- Keeps fingers, spatter and grinding dust off the spindle gear of a welding turntable.
- Datum: the underside of the bearing sleeve's flange, with the spindle's axis as centre.
- The flange is 154 mm across and 10 mm thick. Radial M4 threads, 9 mm deep, lie 5 mm up, at the front, right and rear.
- The gear is 148 mm over its teeth and stands 13 to 31 mm up.
- The table's underside is 42 mm up. Clamping bolts may hang 6 mm below it.
- The drive pinion meshes on the left under its own guard, whose top sheet lies 34.5 to 36 mm up and begins 52 mm left of the axis.
- The guard doesn't turn. 600 a year.

The flange is already 3 mm larger in radius than the gear. A strip rolled to 154 mm inside and screwed to its rim therefore clears the teeth without any spacer.

The strip is 1.5 mm DC01, 35 mm high. Set 0.5 mm above the datum it ends at 35.5 mm, which covers the gear and stays just under bolts that hang from the table.

At that height it would run into the pinion guard's top sheet, so it can't be a full ring. It spans 260 degrees and stops 1.5 mm short of that sheet, which leaves the left side open for the pinion.

The blank is laser-cut with its three 4.5 mm screw holes and then rolled. The open ring can be sprung over the flange, and three screws 90 degrees apart hold it round.

The model, in CadQuery:

```python
"""Gear band. Round the spindle gear, on the sleeve's flange.

z = 0 is the band's lower edge, 0.5 mm above the flange's underside. The band starts at +x; its middle, at 130 degrees, goes to the right.
"""

import cadquery as cq

CLEAR = {3: 3.4, 4: 4.5, 5: 5.5, 6: 6.6, 8: 9}
EDGE = 0.5  # from the flange's underside up to the band's lower edge
SLEEVE_FLANGE = 154
SLEEVE_FLANGE_T = 10
GUARD_T = 1.5
BAND_SPAN = 260
BAND_H = 35
BAND_SCREWS = (-90, 0, 90)


band = (
    cq.Workplane("XZ")
    .moveTo(SLEEVE_FLANGE / 2, 0)
    .rect(GUARD_T, BAND_H, centered=False)
    .revolve(BAND_SPAN, (0, 0, 0), (0, 1, 0))
)

screw = (
    cq.Workplane("YZ", origin=(0, 0, SLEEVE_FLANGE_T / 2 - EDGE))
    .circle(CLEAR[4] / 2)
    .extrude(SLEEVE_FLANGE)
)
for a in BAND_SCREWS:
    band = band.cut(screw.rotate((0, 0, 0), (0, 0, 1), BAND_SPAN / 2 + a))

result = band
```
